This plate closes the frame of a bottle gripper from above and carries two things that load it. Coordinates start midway between the jaw pivots, at the plate's underside, with x toward the back. Hollow pivot posts at (0, ±23.5) have 11.9 mm heads whose tops lie 1 mm above the underside, and M5 screws come up through them. A coupling pin of 6 mm swings between x = 4 and -3.5 at y = 0 and reaches 2 mm above the underside. At (29, -28.5) hangs a post with a 6 mm spigot; a spring pushes it sideways with 135 N, 20 mm down. On top sits a 21 × 40 mm carrier with M4 threads at (24.6, ±13.75), loaded by 40 N. Below the plate, 5 mm is free over the spring. It is hosed down daily; 400 a year.

A flat 5 mm plate of 304 does all of this, with a laser-cut outline. Shallow 12 mm pockets, 1 mm deep, drop over the post heads and locate the plate. The 4 mm left above them is tapped M5, as deep as a DIN 934 nut, so no nuts are needed on top.

A notch 13.5 mm wide lets the coupling pin swing. It ends at x = 7.4, 0.4 mm behind the pin. It is also the weakest section: 135 N × 20 mm on 27.6 × 5 mm gives 2,700 / 115 = 23 MPa.

The carrier's screws enter from below through deep countersinks, so their heads lie 1 mm under the surface, clear of the spring. The spigot gets a plain 6 mm hole.

The outline follows the holes: R8 round the posts, R6 round the spring's post, and a slanted edge where nothing is carried. Two more countersunk holes, at (6.3, ±12.5), stay open. All other holes are machined from the underside in one set-up, which keeps the pivots true to each other.

The part in CadQuery (millimetres):

```python
"""Top plate."""

import cadquery as cq

UPRIGHT_L = 16.5
PLATE = 5
PIVOT_Y = 23.5
POST_HEAD_D = 12
REGISTER_H = 1
M4_CLEAR = 4.5
M5 = 5
SPRING_X = 29
ANCHOR_Y = -28.5
NOTCH_W, NOTCH_X = 13.5, 7.4
TOP_FRONT, TOP_BACK = -UPRIGHT_L / 2, 35
TOP_OUTLINE = [(TOP_FRONT, 35, 8), (TOP_BACK, 19, 3), (TOP_BACK, -34.8, 6), (TOP_FRONT, -30.8, 8),
               (TOP_FRONT, -NOTCH_W / 2, 4), (NOTCH_X, -NOTCH_W / 2, 2), (NOTCH_X, NOTCH_W / 2, 2), (TOP_FRONT, NOTCH_W / 2, 4)]
SPARE_X, SPARE_Y, SPARE_D, SPARE_SINK = 6.3, 12.5, 5.5, 7
ANCHOR_STUD_D = 6
FLANGE_X = 24.6
FLANGE_HOLE_Y = 13.75
FLANGE_HEAD_D = 8.96
FLANGE_SUNK = 1
FLANGE_SINK_D = FLANGE_HEAD_D + 2 * FLANGE_SUNK

PIVOTS = [(0, PIVOT_Y), (0, -PIVOT_Y)]
SPARE_HOLES = [(SPARE_X, SPARE_Y), (SPARE_X, -SPARE_Y)]
FLANGE_SCREWS = [(FLANGE_X, FLANGE_HOLE_Y), (FLANGE_X, -FLANGE_HOLE_Y)]

top = cq.Workplane("XY", origin=(0, 0, PLATE))
underside = cq.Workplane("XY").transformed(rotate=(180, 0, 0))

part = cq.Workplane("XY").polyline([c[:2] for c in TOP_OUTLINE]).close().extrude(PLATE)
for x, y, radius in TOP_OUTLINE:
    part = part.edges(cq.selectors.NearestToPointSelector((x, y, PLATE / 2))).fillet(radius)

result = (
    part
    .copyWorkplane(top).pushPoints([(SPRING_X, ANCHOR_Y)]).hole(ANCHOR_STUD_D)
    .copyWorkplane(top).pushPoints(SPARE_HOLES).cskHole(SPARE_D, SPARE_SINK, 90)
    .copyWorkplane(underside).pushPoints(PIVOTS).cboreHole(M5, POST_HEAD_D, REGISTER_H)
    .copyWorkplane(underside).pushPoints(FLANGE_SCREWS).cskHole(M4_CLEAR, FLANGE_SINK_D, 90)
)
```
